This is the upper part of a machine's lift-off front. Measure from its lower edge and centreline, seen from the front.

Side panels stand 438 apart; the top is at 399. A kick panel joins below: its tongue, 6 thick, enters 3 mm from behind. Two hooks join the back at the edges, 224 to 256 up.

The operator must see four 50 mm gauges at x ±27.5 and ±82.5, 186 up, and their knobs at 96. A 260 × 243 × 5 pane lies behind, centred 124.5 up, with M3 screws at ±120, ±95 from its centre.

Three 22 mm buttons sit at x −80, 12 and 64, 302 up. They clamp 6 mm at most, by 26 mm nuts. Latch bodies, 30 × 80, sit at x ±181, 309 up. Cable holders take M3 screws behind, at (134, 286), (102, 346) and (−34, 346).

Wiped with peroxide. 150 yearly.

Everything mounts on one flat plate, so it is routed from 12 mm polypropylene sheet, which stands peroxide. At 436 × 399 it has 1 mm of play to each side panel.

The thickness comes from the screws behind. Their M3 threads are 8 mm deep and drilled to 9.5, which leaves 2.5 mm, so they don't show in front.

The buttons can't clamp 12 mm. Each has a pocket 42 in diameter and 6 deep behind its 22.3 mm hole, which leaves a 6 mm wall and room for a spanner round the nut.

The window is 218 × 227. The gauges span 165 + 50 = 215, so from straight ahead all four show in full, and the pane laps the opening by 21 mm at the sides.

The latch openings are 30.5 × 80.5, a close fit for the bodies. A rebate along the lower edge takes the kick panel's tongue behind a 6 mm lip.

The part in OpenSCAD (millimetres):

```openscad
// Service panel. Lies with its face at z = 0 and its knee, which is rebated for the kick panel, at y = 0.

$fn = 96;

SCREW = 3;
PITCH = 0.5;
CORE = SCREW - PITCH;  // tap drill
BUTTON_HOLE = 22.3;  // IEC 60947-5-1 panel hole
BUTTON_WALL = 6;  // such a button clamps 6 at most, so a thicker panel is sunk from behind
BUTTON_POCKET = 42;
ROUTER_R = 3.2;
SIDES = [-1, 1];
PP = 12;
REBATE = 3;  // depth of the rebates and grooves that locate the PP panels for welding
HEAD_Z = [1302, 773];  // heights above the floor; the second is that of the panel's top
DECK_Z = HEAD_Z[1];
PANEL_W = 436;
PANEL_TOP = DECK_Z;
KNEE_Z = 374;
KNEE_LIP = 6;  // covers the tongue of the kick panel
PANEL_CLIP_AT = [134, 660];
PANE_W = 218;
PANE_H = 227;
PANE_Z = 498.5;
PANE_SCREWS = [for (x = SIDES, z = SIDES) [x * 120, z * 95]];
STOP_X = -80;
OFF_X = 12;
ON_X = 64;
BASE_BUTTON_Z = 676;
LATCH_X = 181;
LATCH_Z = 683;
LATCH_W = 36;
LATCH_H = 86;
LATCH_RIM = 3;
PANEL_TIES = [[102, 706], [-34, 706]];
PANEL_TIE_EAR = 14;
PANEL_CLIP_SCREWS = [PANEL_CLIP_AT, for (p = PANEL_TIES) [p[0], p[1] + PANEL_TIE_EAR]];

eps = 0.01;

module oblong(width, height, radius, centre = [0, 0]) {
    translate(centre)
        offset(r = radius)
            square([width - 2 * radius, height - 2 * radius], center = true);
}

// An opening right through the panel.
module opening(width, height, centre) {
    translate([0, 0, -PP - eps])
        linear_extrude(PP + 2 * eps)
            oblong(width, height, ROUTER_R, centre);
}

// Holes of the given depth from the back of the panel.
module drill(diameter, depth, starts) {
    for (p = starts)
        translate([p[0], p[1], -PP - eps])
            cylinder(d = diameter, h = depth + eps);
}

// A blind thread, with its core drilled three pitches deeper.
module tap(depth, starts) {
    drill(SCREW, depth, starts);
    drill(CORE, depth + 3 * PITCH, starts);
}

module panel() {
    buttons = [for (x = [STOP_X, OFF_X, ON_X]) [x, BASE_BUTTON_Z - KNEE_Z]];

    difference() {
        translate([-PANEL_W / 2, 0, -PP])
            cube([PANEL_W, PANEL_TOP - KNEE_Z, PP]);

        translate([-PANEL_W / 2 - eps, -eps, -PP - eps])
            cube([PANEL_W + 2 * eps, REBATE + eps, PP - KNEE_LIP + eps]);

        opening(PANE_W, PANE_H, [0, PANE_Z - KNEE_Z]);
        for (s = SIDES)
            opening(LATCH_W - 2 * LATCH_RIM + 0.5, LATCH_H - 2 * LATCH_RIM + 0.5,
                    [s * LATCH_X, LATCH_Z - KNEE_Z]);

        drill(BUTTON_HOLE, PP + eps, buttons);
        drill(BUTTON_POCKET, PP - BUTTON_WALL, buttons);

        tap(8, [for (p = PANE_SCREWS) [p[0], PANE_Z + p[1] - KNEE_Z]]);
        tap(8, [for (p = PANEL_CLIP_SCREWS) [p[0], p[1] - KNEE_Z]]);
    }
}

panel();
```
